Ten stiffeners a year are needed, two for each robot base, to carry a caster's load from its swivel socket to one leg of the sheet bridge above it. Measure from the swivel axis and the underside of the bridge's top. The leg's inner face is 208 mm away, with an inside bend radius of 4 mm; a frame spine continues behind it in the same plane. The socket's 56 mm pilot reaches 20 mm down, and one stiffener passes on each side of it, centred 29.65 mm from the axis. Below, the fork's top turns within a 42 mm radius at 33 mm depth. Its 180 mm wheel trails 55 mm and reaches up to 47 mm depth. A full stop puts 500 N on the wheel, shared by the two. All joints are welded; the place is dry.

Each stiffener is a cantilever from the leg, loaded at the socket, so depth matters more than thickness. It is laser-cut from 3 mm stainless 304, which welds to the bridge and needs no paint.

Over the fork it can be only 30 mm deep, which leaves 3 mm to the turning fork. That strip runs 59 mm past the axis, so it stiffens the bridge's top along the socket's whole width. The round pilot meets the flat strip only at its side, and is welded to it there, over the pilot's 20 mm of height. From 55 mm outward the fork is out of the way and the lower edge drops: 39 mm deep at 105 mm, and 77 mm at the leg, where the moment is largest.

With the wheel trailing away from the leg, 250 N acts 110 mm from the end of the 30 mm strip, the weakest section. That gives 27.5 N m on 450 mm³, or 61 MPa, well under the yield of 304. A 5 mm corner cut clears the bridge's bend.

The part in build123d (millimetres):

```python
"""Bridge rib.

x runs toward the bridge's leg and y up: the swivel axis is at x = -325, the underside of the bridge's top at y = 227.
"""

from build123d import *

NEAR_SWIVEL_Y = -325
PLATE_T = 3
BRIDGE_W = 118
BRIDGE_TOP = 230
NEAR_SPAN = 404
NEAR_BRIDGE_Y = -316
BRIDGE_LEG, BRIDGE_UNDER, RIB_UNDER = NEAR_BRIDGE_Y + NEAR_SPAN / 2, BRIDGE_TOP - PLATE_T, 197
RIB = [(BRIDGE_LEG - PLATE_T, 150), (BRIDGE_LEG - PLATE_T, BRIDGE_UNDER - 5), (BRIDGE_LEG - PLATE_T - 5, BRIDGE_UNDER), (NEAR_SWIVEL_Y - BRIDGE_W / 2, BRIDGE_UNDER),
       (NEAR_SWIVEL_Y - BRIDGE_W / 2, RIB_UNDER), (-270, RIB_UNDER), (-220, 188)]

with BuildPart() as rib:
    with BuildSketch():
        Polygon(*RIB, align=None)
    extrude(amount=PLATE_T)

result = rib.part
```
